- Keeps fingers and cables out of the knee's crank and rod, on the inner side of a robot's right thigh.
- Datum: hip pitch axis; x toward the other leg, y back, z up.
- Frame: face at x 11.5, M2.5 threads at (y, z) 4, −96; 43, −119; 44, −200; 42, −240.
- Crank: turns about y −5, z −155. The rod's eye sweeps a radius of 61 mm on the front side, and the crank's screw stands out to x 40. The rod leaves downward to the knee.
- Knee bracket: reaches x 43, from z −204 down.
- Thigh shell's opening: radius 65.6 round the crank's axis, narrowing to about y −68.6 and 50.6 at z −256.
- An 8 mm cable enters at the top, near x 37, y 17, and leaves at the bottom near y −30.
- The legs pass closely: keep it flat.
- Hall dust, light knocks. 50 a year.

What moves inside decides the shape: a round top over the crank, and sides that run down past rod and bracket. They draw in a little, from 130 mm apart at the crank's axis to 118 mm at the lower edge. It is a tray of sintered nylon, painted, with 2.5 mm walls; the rear one thins to 1.9 mm at its lower edge.

Its inner radius is 62.5 mm, 1.5 mm outside the rod's eye. The floor's inside lies at x 44.5, 1.5 mm over the bracket and 4.4 mm over the crank's screw, so the whole cover ends at x 47. More would come nearer to the other leg. A 9 mm rounding softens the edge there.

The bottom is open, because the rod and the bracket pass on to the knee. A slot in the top lets the cable in, and a notch in the lower edge lets it out.

The rim stops 0.3 mm short of the frame, so the four screw posts carry the cover and not its edge. They stand at the top and behind, clear of the crank's sweep. Three small notches at the front and a groove are surface detail.

The part in build123d (millimetres):

```python
"""Right thigh inner cover."""

import math
from dataclasses import dataclass
from functools import cache
from build123d import *

LEFT = 1
CLEAR = {2.5: 2.9, 3: 3.4, 4: 4.5, 5: 5.5, 6: 6.6, 8: 9}
COUNTERBORE = {2.5: 5.2, 3: 6.2, 4: 8, 5: 9.5, 6: 11}


@dataclass(frozen=True)
class Unit:
    """One size of joint unit. Its z axis is the output; the output face is z = 0 and the depths run backward from it."""

    name: str
    outer: float
    circle: float  # bolt circle of the case and mounting screws
    count: int  # screws in each ring
    case_screw: tuple
    mount_length: float
    plate: float  # the wall that it is mounted on
    nose: float  # output face ahead of the mounting face
    race: tuple  # crossed roller bearing: bore, outside, width
    pilot: float
    out_circle: float
    out_screw: tuple
    dowel: tuple
    case_dowel: tuple  # two of them take the reducer's torque to the link
    gear: float  # reducer's length
    ratio: float
    stator: tuple  # outside, bore, length of the iron
    rotor_seat: float
    bearing: tuple  # number, bore, outside, width
    tube: float
    brake: float  # its length, or 0
    board: float
    torque: tuple  # rated and peak, N m
    speed: float

    race_bore = property(lambda u: u.race[0])
    race_outer = property(lambda u: u.race[1])
    rollers = property(lambda u: (u.race_bore + u.race_outer) / 2)  # their pitch circle
    race_front = property(lambda u: u.nose + 2)
    race_back = property(lambda u: u.race_front + u.race[2])
    hub_back = property(lambda u: u.race_front + 3)
    shaft_nose = property(lambda u: u.race_back - 4.5)
    gear_back = property(lambda u: u.race_back + u.gear)
    head_bearing = property(lambda u: u.gear_back - 1)
    wall_back = property(lambda u: u.gear_back + 1)
    turns = property(lambda u: 2.5 if u.board == SMALL_BOARD else 3)  # the windings stand so far out of the iron
    iron_front = property(lambda u: u.wall_back + 0.5 + u.turns)
    iron_back = property(lambda u: u.iron_front + u.stator[2])
    shield_front = property(lambda u: u.iron_back + u.turns + 0.5)
    shield_back = property(lambda u: u.shield_front + 2.5)
    tail_bearing = property(lambda u: u.shield_back - 1 - u.bearing[3])
    drum_back = property(lambda u: u.tail_bearing - SPRING_ROOM)  # the rotor's rib stops here
    tail_step = property(lambda u: u.shield_back + 0.5 - STOP_RING)  # a ring on this step leaves the rear inner ring 0.3 to float
    magnet = property(lambda u: u.shield_back + u.brake + 0.5)
    board_seat = property(lambda u: u.magnet + 4.5)
    length = property(lambda u: u.board_seat + 10)
    ceiling = property(lambda u: u.length - 2)  # inside of the cover
    case_seat = property(lambda u: u.nose + 4 + u.case_screw[1])
    out_seat = property(lambda u: 3 if u.out_screw[0] == 4 else 4)  # metal under the heads of the output screws
    flange = property(lambda u: u.out_seat + u.out_screw[0])  # thickness of a link where it is bolted to the output
    journal = property(lambda u: u.bearing[1] + 0.01)  # k5
    tail_journal = property(lambda u: u.bearing[1] - 0.01)  # g5: the rear inner ring slides, and a wave spring pushes it
    shaft_end = property(lambda u: u.bearing[1] - 1)
    spigot = property(lambda u: u.shaft_end + 0.035)  # the shaft's rear end, as ground for the brake's hub
    input_seal = property(lambda u: (17, 23, 3) if u.board == SMALL_BOARD else (25, 32, 4))
    track = property(lambda u: u.shaft_end + 16)  # outside of the motor's encoder ring
    output_track = property(lambda u: u.tube + 6)  # outside of the output's ring; the two lie far enough apart for each sensor to read its own
    lead = property(lambda u: 2 if u.board == SMALL_BOARD else 2.8)  # the motor's leads, over their insulation
    mount_angles = property(lambda u: [360 * k / u.count for k in range(u.count)])
    case_angles = property(lambda u: [360 * (k + 0.5) / u.count for k in range(u.count)])
    dowel_angles = property(lambda u: [way * (90 + 90 / u.count) for way in (1, -1)])


SMALL_BEARING, LARGE_BEARING = ("6802", 15, 24, 5), ("6804", 20, 32, 7)  # sealed on both sides, clearance C3
SMALL_BOARD = 52
LARGE_BOARD = 74
LEG = Unit("Leg", outer=112, circle=102, count=6, case_screw=(5, 60), mount_length=16, plate=5.5, nose=9, race=(60, 90, 13), pilot=28, out_circle=48,
           out_screw=(6, 25), dowel=(5, 24), case_dowel=(5, 30), gear=13.5, ratio=-33, stator=(92, 64, 17), rotor_seat=48, bearing=LARGE_BEARING, tube=14,
           brake=0, board=LARGE_BOARD, torque=(60, 200), speed=700)
ARM = Unit("Arm", outer=70, circle=63, count=4, case_screw=(3, 50), mount_length=12, plate=4.5, nose=7, race=(40, 56, 8), pilot=18, out_circle=29,
           out_screw=(4, 20), dowel=(3, 20), case_dowel=(3, 24), gear=10, ratio=-100, stator=(56, 38, 10.5), rotor_seat=30, bearing=SMALL_BEARING, tube=10,
           brake=6, board=SMALL_BOARD, torque=(34, 57), speed=390)
SIDE_DEPTH = 36
STOP_RING = 1.2
SPRING_ROOM = 1.5
THIGH_OUT = -15  # output faces of the hip pitch and knee units, from the leg's middle plane
WEB_IN = THIGH_OUT + LEG.nose - LEG.plate
THIGH_RIM = 36
KNEE_UNIT = (-5, -155)
KNEE_HALF = 24
SHIN_HALF, SHIN_FACE = 28, -68.5
FORK_HALF = 20
SIDE_OUT = 96
SHELF_Z, RIB_Z, TOP_Z, DECK = 80, 151, 364, 8  # undersides of the cross plates, and their thickness
BATTERY = (160, 18, 104, SHELF_Z + DECK + 4, 262)  # width, front, back, underside, top
SHELF_TOP = 44
ARM_ROLL_Y = -32.5
ARM_YOKE_Z = -48
ARM_YAW_Z = ARM_YOKE_Z - ARM.length
ELBOW_X = 31
ARM_BEAM_X = 14.5
WALL = 2.5
SHELL_SEAT, SHELL_BOSS = 3, 9
OUT = (1, 0, 0)
IN = (-1, 0, 0)
AHEAD = (0, -1, 0)
BEHIND = (0, 1, 0)
UP = (0, 0, 1)
ARM_SIDE_Z = ARM_YAW_Z + SIDE_DEPTH
FIXINGS = {
    "thigh": [("thigh shell", (THIGH_RIM, 0, -300), OUT), ("thigh shell", (THIGH_RIM, -50, -265), OUT),
              *[("thigh panel", (THIGH_RIM, y, z), OUT) for y, z in ((-50, -78), (48, -78), (36, -215))],
              *[("thigh inner cover", (WEB_IN, y, z), IN) for y, z in ((4, -96), (43, -119), (44, -200), (42, -240))],
              *[("thigh back", (x, 58, -100), BEHIND) for x in (0, 26)]],
    "shin": [*[("knee cap", (way * KNEE_HALF, -54, -22), (way, 0, 0)) for way in (1, -1)],
             *[("shin shell", point, AHEAD) for point in ((0, -65, -78), (-24, SHIN_FACE, -160), (24, SHIN_FACE, -160))],
             *[(f"calf cover {way}", (way * x, y, z), (way, 0, 0)) for way in (1, -1) for x, y, z in ((SHIN_HALF, -52, -150), (FORK_HALF, -8, -345))]],
    "foot": [("shoe", (38, -100, -55), OUT), ("shoe", (-38, -100, -55), IN), *[("heel block", (x, 50, -55), BEHIND) for x in (-12, 12)]],
    "side": [("chest", (SIDE_OUT, 40, 166), OUT), *[("flank", (SIDE_OUT, y, z), OUT) for y, z in ((-38, 122), (36, 122))],
             *[("back", (SIDE_OUT, 94, z), OUT) for z in (185, 258)]],
    "pack": [("door", (x, BATTERY[2], z), BEHIND) for x in (-68, 68) for z in (120, 240)],
    "rib": [("belly", (x, -120, RIB_Z + 4), AHEAD) for x in (-46, -15, 15, 46)],
    "top": [*[("chest", (x, -12, TOP_Z + DECK), UP) for x in (-70, 70)], *[("back", (x, 36, TOP_Z + DECK), UP) for x in (-70, 70)],
            *[("neck cover", (x, 30, TOP_Z + DECK), UP) for x in (-40, 40)]],
    "head": [*[(f"helmet half {way}", (way * 50, y, SHELF_TOP - 4), (way, 0, 0)) for way in (1, -1) for y in (-29, -9)],
             *[("face rim", (x, -60, SHELF_TOP), UP) for x in (-44, 44)], *[("crown", (x, 12, SHELF_TOP), UP) for x in (-20, 20)]],
    "arm yoke": [*[("shoulder front", (x, ARM_ROLL_Y - ARM.flange, z), AHEAD) for x, z in ((-7, 24), (-21, 13), (-22, -14))],
                 ("shoulder back", (0, ARM.outer / 2, ARM_YOKE_Z + 3.5), BEHIND)],
    "arm yaw": [(shell, (ARM.outer / 2 * math.sin(math.radians(a)), ARM.outer / 2 * math.cos(math.radians(a)), ARM_SIDE_Z),
                 (math.sin(math.radians(a)), math.cos(math.radians(a)), 0))
                for shell, a in (("shoulder back", 0), ("shoulder front", 150), ("shoulder front", 180), ("shoulder front", 210))],
    "arm link": [*[("upper arm shell", (28.5, 4, z), OUT) for z in (-135, -165)], ("upper arm panel", (ARM_BEAM_X, -9, -150), IN),
                 ("upper arm cuff", (ARM_BEAM_X, 2, -187), IN)],
    "forearm link": [("forearm shell", (ELBOW_X + ARM.flange, y, -40), OUT) for y in (-2, 12)],
}
CUT, FAR = Mode.SUBTRACT, 600


def polar(radius, degrees, centre=(0, 0)):
    return centre[0] + radius * math.cos(math.radians(degrees)), centre[1] + radius * math.sin(math.radians(degrees))


def outline(*corners):
    """A face through corners (u, v), or (u, v, radius) where the corner is rounded."""
    spots, ends, edges = [Vector(c[:2]) for c in corners], [], []
    for k, corner in enumerate(corners):
        here = spots[k]
        a, b = (spots[k - 1] - here).normalized(), (spots[(k + 1) % len(spots)] - here).normalized()
        radius, half = corner[2] if len(corner) > 2 else 0, math.radians(a.get_angle(b)) / 2
        leg = radius / math.tan(half)
        ends.append((here + a * leg, here + (a + b).normalized() * (radius / math.sin(half) - radius) if radius else None, here + b * leg))
    for (start, middle, end), following in zip(ends, ends[1:] + ends[:1]):
        if middle is not None:
            edges.append(Edge.make_three_point_arc(start, middle, end))
        if (following[0] - end).length > 1e-6:
            edges.append(Edge.make_line(end, following[0]))
    return Face(Wire(edges))


def belt(*wheels):
    """A face drawn tight round circles (u, v, radius), listed anticlockwise; a negative radius is a hollow."""
    runs, edges = [], []
    for (u, v, r), (p, q, s) in zip(wheels, wheels[1:] + wheels[:1]):
        angle = math.degrees(math.atan2(q - v, p - u) - math.acos((r - s) / math.hypot(p - u, q - v)))
        runs.append((angle, polar(r, angle, (u, v)), polar(s, angle, (p, q))))
    for (u, v, r), before, after in zip(wheels, runs[-1:] + runs[:-1], runs):
        turn = (after[0] - before[0]) % 360 - (360 if r < 0 else 0)
        if r:
            edges.append(Edge.make_three_point_arc(before[2], polar(r, before[0] + turn / 2, (u, v)), after[1]))
        edges.append(Edge.make_line(after[1], after[2]))
    return Face(Wire(edges))


def oblong(u0, u1, v0, v1, radius=0):
    return outline((u0, v0, radius), (u1, v0, radius), (u1, v1, radius), (u0, v1, radius))


def stroke(width, *spots):
    """A narrow band along a polyline."""
    spots = [Vector(p) for p in spots]
    ways = [(b - a).normalized().cross(Vector(0, 0, 1)) for a, b in zip(spots, spots[1:])]
    mitres = [(a + b) * (width / 2 / (1 + a.dot(b))) for a, b in zip(ways[:1] + ways, ways + ways[-1:])]
    return outline(*[tuple(p + m)[:2] for p, m in zip(spots, mitres)], *[tuple(p - m)[:2] for p, m in zip(spots, mitres)][::-1])


VIEWS = {"x": (Plane.YZ, Vector(1, 0, 0)), "y": (Plane.XZ, Vector(0, 1, 0)), "z": (Plane.XY, Vector(0, 0, 1))}


def prism(axis, sketch, start=-FAR, end=FAR):
    """The sketch drawn out along x (it holds y and z), y (x and z) or z (x and y)."""
    plane, way = VIEWS[axis]
    return Solid.extrude(Pos(way * start) * (plane * sketch), way * (end - start))


def slab(axis, start, end, *sketches, mode=Mode.ADD):
    """Extrudes sketches from start to end along an axis of the piece."""
    plane, way = VIEWS[axis]
    extrude([Pos(way * start) * (plane * sketch) for sketch in sketches], amount=end - start, dir=way, mode=mode)


def peg(place, diameter, start, end):
    """A cylinder along the z axis of a place."""
    return Solid.make_cylinder(diameter / 2, end - start, Plane(place * Pos(0, 0, start)))


def facing(point, normal, across=None, side=LEFT):
    """The place at a point whose z axis is the normal; mirrored for the right side."""
    flip = lambda v: (side * v[0], v[1], v[2])
    across = across or ((0, 0, 1) if abs(normal[2]) < 0.9 else (1, 0, 0))
    return Plane(flip(point), x_dir=flip(across), z_dir=flip(normal)).location


def cut(*tools):
    add([solid for tool in tools for solid in (tool if isinstance(tool, list) else [tool])], mode=CUT)


def counterbored(place, size, under, over):
    """A clearance hole for a screw whose head bears on the place."""
    return [peg(place, CLEAR[size], -under, 0), peg(place, COUNTERBORE[size], 0, over)]


GROOVE = 0.8


def fixings(shell, *links, sides=(LEFT,)):
    """The places on the frame where that shell's screws go in."""
    return [facing(point, way, side=side) for link in links for name, point, way in FIXINGS[link] if name == shell for side in sides]


def bosses(inside, places, reach=130):
    """Screw bosses from the frame out to the wall, counterbored from outside."""
    add([solid for place in places for solid in (peg(place, SHELL_BOSS, 0, reach) & inside).solids()])
    cut(*[counterbored(place * Pos(0, 0, SHELL_SEAT), 2.5, SHELL_SEAT + 1, reach) for place in places])


INNER_R, INNER_FRONT = 65, -68
INNER_COVER = belt((*KNEE_UNIT, INNER_R), (INNER_FRONT, -256, 0), (50, -256, 0))
INNER_X, INNER_NOTCHES = -47, range(-240, -170, 33)
KNEE_DUCT = (-55, -30, -258, -284)  # the knee cable's guide: x and y of the cable, top, bottom


@cache
def make_left_thigh_inner_cover():
    """Covers the knee's crank and rod."""
    def tray(sketch, start, edge):
        solid = prism("x", sketch, start, WEB_IN + 2)
        return solid.fillet(edge, [e for e in solid.faces().sort_by(Axis.X)[0].edges() if e.center().Z > -255])

    outer, room = tray(INNER_COVER, INNER_X, 9), tray(belt((*KNEE_UNIT, INNER_R - WALL), (INNER_FRONT + WALL, -262, 0), (50 - WALL, -262, 0)), INNER_X + WALL, 9 - WALL)
    with BuildPart() as cover:
        add(outer)
        under = tray(belt((*KNEE_UNIT, INNER_R - 1.2), (INNER_FRONT + 1.2, -262, 0), (48, -262, 0)), INNER_X + 1.2, 9 - 1.2)
        cut(*[prism("x", oblong(-80, INNER_FRONT + 8, z - 1.5, z + 1.5), -60, -25) - under for z in INNER_NOTCHES])
        cut(room, prism("x", oblong(-99, 99, -300, 0), WEB_IN - 0.3, 10), prism("z", belt((-37, 17, 6), (-25, 20, 6)), -125, -80), prism("x", oblong(KNEE_DUCT[1] - 6, KNEE_DUCT[1] + 6, -270, -246, 5.9)))
        slab("x", INNER_X, INNER_X + GROOVE, stroke(1.6, (-50, -136), (-22, -144), (12, -144), (40, -134)), mode=CUT)
        bosses(outer, fixings("thigh inner cover", "thigh"), 40)
    return cover.part


result = mirror(make_left_thigh_inner_cover(), Plane.YZ)
```
